We need the last gear in the train that turns a lathe turret's tool disc. It sits on the hollow main shaft and must give a 4:1 reduction from its pinion.

Lengths run rearward from the rear face of the shaft's tapered bearing.
- Shaft: 70.01 mm, ground, with two opposite keys 14 × 9 × 28 mm that stand 3.5 mm proud, from 1.5 to 29.5 mm.
- The bearing's inner ring is 97 mm across at that face. A nut, 92 mm across, clamps from 32 mm with 50 kN.
- Pinion: 18 teeth, module 2, 20°, axis 90 mm away, teeth from 2 to 34 mm.
- The housing wall is level with the bearing face. Two gear-shaft bearings lie flush in it, partly in front of the gear.
- The chamber leaves at least 79 mm round the shaft's axis.

The peak is 480 N·m, in both directions, in gear oil. The gear is slid on from behind. We build 200 a year.

The 4:1 ratio and the 90 mm centre distance call for 72 teeth of module 2, which makes the gear 148 mm across and leaves at least 5 mm to the chamber all round.

It is turned from 16MnCr5 hollow bar, hobbed, carburised, and ground in the bore and on the faces. At 480 N·m the teeth carry 480/0.072 = 6.7 kN. With a Lewis factor of 0.43 the root sees 6,670/(28 × 2 × 0.43) = 277 N/mm², which a carburised gear steel bears.

The teeth are 28 mm wide and stay 2 mm inside the pinion's at both ends. A 4 mm hub in front holds them off the wall and the bearings in it. At 86 mm across, the hub presses only on the bearing's inner ring.

The 70.03 mm bore slides over the shaft. Two keyways share the torque: at an even split each key takes 6.9 kN on 28 × 3.5 mm, or 70 N/mm². Their corners have a 0.5 mm radius.

The part in build123d (millimetres):

```python
"""Main gear."""

import math
from build123d import *

FIT = 0.03
TOOL_R = 0.5
UP = (0, 0, 1)
B30214 = (70, 125, 26.25, 24, 21, 12.9, 20)
CHAMBER_Y = 356
STAGE_3 = (2, 18, 72, 360, 28)
BACKLASH = 0.08
MAIN_HUB = 86
KEYS = {6: (6, 3.5, 2.8), 8: (7, 4, 3.3), 14: (9, 5.5, 3.8)}  # DIN 6885 by width: height, depth in shaft and in hub
MAIN_KEY = (14, 28, 371.5)


def turned(*rows, mode=Mode.ADD):
    """Revolves a closed half section of (diameter, z) about z; a third number chamfers that corner, or rounds it if negative."""
    at, edges, points = [Vector(row[0] / 2, row[1]) for row in rows], [sum(row[2:]) for row in rows], []
    for k, edge in enumerate(edges):
        points += [at[k] + (at[n % len(at)] - at[k]).normalized() * edge for n in (k - 1, k + 1)] if edge > 0 else [at[k]]
    with BuildSketch(Plane.XZ) as half:
        Polygon(*points, align=None)
        for corner, edge in zip(at, edges):
            if edge < 0:
                fillet(half.vertices().sort_by_distance(corner)[0], -edge)
    return revolve(half.sketch, Axis.Z, mode=mode)


def hub_keyway(d, width, count=1):
    reach = d / 2 + KEYS[width][2]
    with BuildSketch() as slots:
        with PolarLocations(reach / 2, count):
            RectangleRounded(reach, width, TOOL_R)
    extrude(slots.sketch, 100, both=True, mode=Mode.SUBTRACT)


def wheel_hub(d, length, root=1.5):
    """A hub from z = 0 to the wheel's face, with a fillet there."""
    with BuildSketch(Plane.XZ) as half:
        Polygon((0, 0), (d / 2, 0), (d / 2, length), (d / 2 + 2 * root, length), (0, length + 1), align=None)
        fillet(half.vertices().sort_by_distance((d / 2, length))[0], root)
    revolve(half.sketch, Axis.Z)


def hub_bore(d, length, edge=0.5):
    turned((0, 0), (d + 2 * edge, 0), (d, edge), (d, length - edge), (d + 2 * edge, length), (0, length), mode=Mode.SUBTRACT)


def half_tooth(module, teeth, r):
    """Half the angle that a 20 degree involute tooth fills at radius r, in radians."""
    pressure = math.radians(20)
    roll = math.acos(min(1, module * teeth / 2 * math.cos(pressure) / r))
    return (math.pi / 2 - BACKLASH / module) / teeth + math.tan(pressure) - pressure - math.tan(roll) + roll


def spur_teeth(module, teeth, z, width):
    """A toothed wheel with one tooth on +x."""
    pitch = module * teeth / 2
    tip, root, form = pitch + module, pitch - 1.25 * module, max(pitch * math.cos(math.radians(20)), pitch - 0.85 * module)
    radii, step = [form + (tip - form) * f for f in (0, 0.25, 0.6, 1)], 2 * math.pi / teeth
    at = lambda r, angle: (r * math.cos(angle), r * math.sin(angle))
    with BuildSketch(Plane.XY.offset(z)) as wheel:
        with BuildLine():
            rising, falling = [[at(r, side * half_tooth(module, teeth, r)) for r in radii] for side in (-1, 1)]
            tooth = [
                Spline(*rising, mode=Mode.PRIVATE),
                ThreePointArc(rising[-1], (tip, 0), falling[-1], mode=Mode.PRIVATE),
                Spline(*falling, mode=Mode.PRIVATE),
                ThreePointArc(falling[0], at(root, step / 2), at(form, step - half_tooth(module, teeth, form)), mode=Mode.PRIVATE),
            ]
            add([curve.edge().rotate(Axis.Z, 360 * k / teeth) for k in range(teeth) for curve in tooth])
        make_face()
    extrude(wheel.sketch, width, dir=UP)


module, _, teeth, y, width = STAGE_3
hub = y - CHAMBER_Y
with BuildPart() as gear:
    spur_teeth(module, teeth, hub, width)
    wheel_hub(MAIN_HUB, hub)
    hub_bore(B30214[0] + FIT, hub + width, 1)
    hub_keyway(B30214[0], MAIN_KEY[0], 2)

result = gear.part
```
